Two strain wave gears turn the joints of a wafer transfer robot. Each has a hollow input shaft, driven by a toothed belt. Design the pulley on that shaft. Both gears use the same one, so we need 400 a year.

Distances count from the gear's face:
- Input shaft: 30 mm outside, 21 mm inside, 10 mm long, with four M2.5 threads on a 25.5 mm circle in its end.
- A 20 mm shaft passes right through it and turns at another speed.
- Belt: AT3, 10 mm wide. The motor's pulley has 24 teeth and flanges at 1 and 13 mm.
- On one gear, a hub turns 16.5 mm away.

The motor runs at up to 6000 rpm, and the gear needs half of that. With the joint limited to 18 N m, the input sees 18 / (50 x 0.9) + 0.38 drag = 0.78 N m. The air is ISO class 3.

Half the motor's speed takes 48 teeth, which puts the tips on 45.4 mm. That leaves room to set the teeth round the shaft instead of beyond its end, where 10 + 12 mm would run into the hub. So the pulley is a cup, 9 mm deep, with a 3 mm web across the shaft's end. With screw heads of 2.5 mm it ends at 15.5 mm, 1 mm short of the hub.

The 30.04 mm bore centres it on the shaft. The web's 21 mm hole clears the inner shaft by 0.5 mm all round. Four screws clamp the web, and friction there carries 0.78 / 0.01275 = 61 N.

The teeth are 12 mm wide, as far as the motor pulley's flanges let the belt wander, so this pulley needs no flanges.

It is hobbed in 6061 on a stub. Held by that stub, tips and bore are turned in one chucking, so the teeth run true to the shaft. Hard anodising protects them from the belt.

The part in FreeCAD (millimetres):

```python
"""Gear pulley."""

import math
import FreeCAD as App
import Part
from FreeCAD import Vector

FIT = 0.04
BREAK = 0.3  # lead-in on turned edges
GEAR_IN_D = 30
GEAR_BORE = 21
GEAR_IN_CIRCLE = 25.5
TOOTH_PITCH = 3
TOOTH_DEPTH = 1.1
CORD_OFFSET = 0.2
PULLEY_W = 12
TOOTH_FLANK = 25
GROOVE_ROOT = 1.6
DRIVEN_TEETH = 48
PULLEY_WEB = 3
PULLEY_HOLE = 2.7
DOWN = Vector(0, 0, -1)


def polar(r, angle):
    return r * math.cos(math.radians(angle)), r * math.sin(math.radians(angle))


def ring(circle, count, start=0.0):
    return [polar(circle / 2, start + 360 * k / count) for k in range(count)]


def disc(d, z0, z1, at=(0, 0)):
    return Part.makeCylinder(d / 2, z1 - z0, Vector(*at, z0))


def lead_in(d, z, way):
    """Chamfer at the mouth of a bore on the axis."""
    return Part.makeCone(d / 2 + BREAK, d / 2, BREAK, Vector(0, 0, z), way)


def pitch_radius(teeth):
    return teeth * TOOTH_PITCH / math.tau


def tip_radius(teeth):
    return pitch_radius(teeth) - CORD_OFFSET


def tooth(width):
    """Corners of a belt's tooth or a pulley's groove of that width at its narrow end; x points outward from the tip circle."""
    over = 0.1
    mouth = width / 2 + (TOOTH_DEPTH + over) * math.tan(math.radians(TOOTH_FLANK))
    return (-TOOTH_DEPTH, -width / 2), (over, -mouth), (over, mouth), (-TOOTH_DEPTH, width / 2)


def toothed(teeth, width):
    """Body of an AT3 pulley."""
    r = tip_radius(teeth)
    corners = [Vector(r + x, y, 0) for x, y in tooth(GROOVE_ROOT)]
    outline = Part.makePolygon(corners + corners[:1])
    groove = Part.Face(outline).extrude(Vector(0, 0, width))
    grooves = [groove.rotated(Vector(0, 0, 0), Vector(0, 0, 1), 360 * k / teeth) for k in range(teeth)]
    return Part.makeCylinder(r, width).cut(grooves)


GEAR_IN_HOLES = ring(GEAR_IN_CIRCLE, 4, 45)


def make_gear_pulley():
    """Cup that is screwed to the end of a gear's input shaft.

    z = 0 is the web's outer face, 13 mm from the gear's face, and z points toward the gear"""
    pulley = toothed(DRIVEN_TEETH, PULLEY_W)
    pulley = pulley.cut(disc(GEAR_BORE, 0, PULLEY_W))
    pulley = pulley.cut(disc(GEAR_IN_D + FIT, PULLEY_WEB, PULLEY_W))
    pulley = pulley.cut(lead_in(GEAR_IN_D + FIT, PULLEY_W, DOWN))
    return pulley.cut([disc(PULLEY_HOLE, 0, PULLEY_WEB, p) for p in GEAR_IN_HOLES])


result = make_gear_pulley()
Part.show(result)
```
